A small robot's claw closes two fingers on objects of up to 50 g, and this is the outer one, which must let the inner finger, 10 mm thick, pass through its middle. It is carried by two arms, one on each side of the palm, with inner faces 33.2 mm apart. Each arm is 4 mm thick and 9.5 mm wide, ends 24.4 mm from the pivot, and has a 6 mm square peg at 19.7 mm that points at the other arm; a screw draws the arms together. The arms lean 32° outward, and the grip should be about 62 mm below the pivot, roughly under it. Rubber strips, 8 mm wide and 1.5 mm thick, will be glued on where it touches the object. At stall the tip presses with at most 2.9 N. Ten are needed a year.

The inner finger has to pass through, so the prong is split by a 12 mm gap, which leaves 1 mm on each side. Sintered PA12 needs no tooling, and the prongs lie flat in the printer, so that bending runs along the layers.

At the top, a bar 33.2 mm long fits between the arms. One square hole of 6.2 mm runs through it for both pegs, with walls of about 1.6 mm. Below the arms' ends the finger widens to 41.2 mm, flush with their outer faces. The split starts 4 mm further down, so that a solid root joins the two prongs.

The arms lean outward but the grip lies under the pivot, so the prongs curve back in. Their inner face is hollow, with a radius of about 39 mm, and can close round an object. Each prong has a bed 8.1 mm wide and 1 mm deep for its rubber strip, open to the gap. The beds run out at the tip.

The part in CadQuery (millimetres):

```python
"""Fork finger."""

import cadquery as cq

PLAY = 0.2  # printed pieces that are pushed together
HORN_WEB = 1.2
HORN_SUNK = 2
MICRO_UP = 6.8
MICRO_DOWN = 15.9
MICRO_COLLAR_H = 4
MICRO_SPLINE_H = 3
MICRO_TIP = MICRO_UP + MICRO_COLLAR_H + MICRO_SPLINE_H
MICRO_HORN_TOP = MICRO_TIP + HORN_WEB
PALM_PLATE = 3.7
ARM_T, ARM_GAP = 4, 0.4
PALM_Z = (PALM_PLATE + PLAY + MICRO_DOWN + MICRO_HORN_TOP - HORN_SUNK - ARM_GAP) / 2
ARM_Z = PALM_Z + ARM_GAP
ARM_ANGLE = 32
ARM_L = 24.4
FINGER_W = 9.5
BAR_FROM = 15
PEG = 6
PEG_AT = (BAR_FROM + ARM_L) / 2
PRONG_INNER, PRONG_OUTER = ((11.5, -38), (2.5, -62)), ((21, -37), (10.5, -66.5))  # belly and tip: outward, up
FORK_GAP = 12
FORK_ROOT = 4
GRIP_W, GRIP_T, GRIP_SUNK, GRIP_ARC = 8, 1.5, 1, 45  # rubber strips let into the prongs' inner faces
FORK_GRIPS = [s * (FORK_GAP + GRIP_W) / 2 for s in (-1, 1)]
ARM = cq.Plane.XY().rotated((0, 0, ARM_ANGLE))


def along_arm(length, aside=0.0):
    """A point on a finger's arm, which leans toward +x."""
    point = ARM.toWorldCoords((aside, -length))
    return point.x, point.y


PRONG_FACE = cq.Edge.makeThreePointArc(
    cq.Vector(along_arm(ARM_L, -FINGER_W / 2)), cq.Vector(PRONG_INNER[0]), cq.Vector(PRONG_INNER[1])
)
ARC_CENTER = PRONG_FACE.arcCenter()
GRIP_R = PRONG_FACE.radius() + GRIP_SUNK
GRIP_SEAT = cq.Location(
    cq.Plane(ARC_CENTER, cq.Vector(PRONG_INNER[1]) - ARC_CENTER, cq.Vector(0, 0, 1))
)  # a strip runs up from the tip


def prong_outline():
    inner, outer = along_arm(ARM_L, -FINGER_W / 2), along_arm(ARM_L, FINGER_W / 2)
    return (
        cq.Workplane("XY")
        .moveTo(*inner)
        .threePointArc(*PRONG_INNER)
        .lineTo(*PRONG_OUTER[1])
        .threePointArc(PRONG_OUTER[0], outer)
        .close()
    )


def grip_strip(width, arc):
    return (
        cq.Workplane("XZ")
        .center(GRIP_R - GRIP_T / 2, 0)
        .rect(GRIP_T, width)
        .revolve(arc, (GRIP_T / 2 - GRIP_R, 0, 0), (GRIP_T / 2 - GRIP_R, 1, 0))
    )


thick = 2 * (ARM_Z + ARM_T)

part = prong_outline().extrude(thick / 2, both=True)
part = part.cut(
    cq.Workplane(ARM)
    .center(0, -(ARM_L + FORK_ROOT + 4 * FINGER_W))
    .box(8 * FINGER_W, 8 * FINGER_W, FORK_GAP)
)

bed = grip_strip(GRIP_W + PLAY, GRIP_ARC + 1.5).val()
for z in FORK_GRIPS:  # the pads' beds run out at the tip
    seat = GRIP_SEAT * cq.Location((0, 0, z), (0, 0, 1), -1)
    part = part.cut(cq.Workplane(obj=bed.moved(seat)))

peg_plane = cq.Workplane(ARM).center(0, -PEG_AT)
part = part.union(peg_plane.box(FINGER_W, ARM_L - BAR_FROM, 2 * ARM_Z, combine=False))
part = part.cut(peg_plane.box(PEG + PLAY, PEG + PLAY, 2 * ARM_Z, combine=False))

result = part
```
